Between the two cheeks of a boom turret, 262 mm apart inside, a rear wall is to stiffen them against a side force of 5 kN from the boom. It stands on the base plate 285 mm behind the slewing axis and leans back by 20°, along the cheeks' sloping rear edges, with free space for 650 mm up the slope. A bundle of hoses about 80 mm thick passes through it on the centreline, 140 mm above the base; the turret works outdoors, and 120 are built a year.

A flat plate welded to both cheeks and the base carries the side force in its own plane, so it can be thinner than the cheeks. I use 10 mm S355, laser cut, 262 mm wide and 560 mm long.

The hoses need a window: 140 mm wide and 120 mm high, centred 150 mm up the plate, which is about 140 mm above the base once it leans. Its 40 mm corner radii spare the plate, but not the hoses: the laser leaves both rims of the window sharp, and a sharp rim can chafe through a hose that sags onto it. So both rims are rounded to 2 mm all the way round, before the plate is welded in. A strip of 61 mm is left on each side. Each takes half of the 5 kN and bends over the window's height, at about 24 MPa.

The foot is cut square. Leaning at 20°, it touches the base along one edge and opens by 3.4 mm at the other, and the weld fills that gap, so no bevel is needed.

The model, in CadQuery:

```python
"""Back web, drawn upright with the middle of its foot at the origin; it gets its lean and its 285 mm from the slewing axis when it is placed."""

import cadquery as cq

CHEEK_GAP = 262
WEB_T = 10
BACK_WEB = (285, 560)
RIM_R = 2  # spares the hoses

window = (
    cq.Workplane("YZ", origin=(0, 0, 150))
    .box(140, 120, WEB_T)
    .edges("|X")
    .fillet(40)
)

result = (
    cq.Workplane("YZ")
    .box(CHEEK_GAP, BACK_WEB[1], WEB_T, centered=(True, False, True))
    .cut(window)
    .faces("|X")
    .edges(cq.selectors.BoxSelector((-WEB_T, -80, 80), (WEB_T, 80, 220)))  # both rims of the window
    .fillet(RIM_R)
)
```
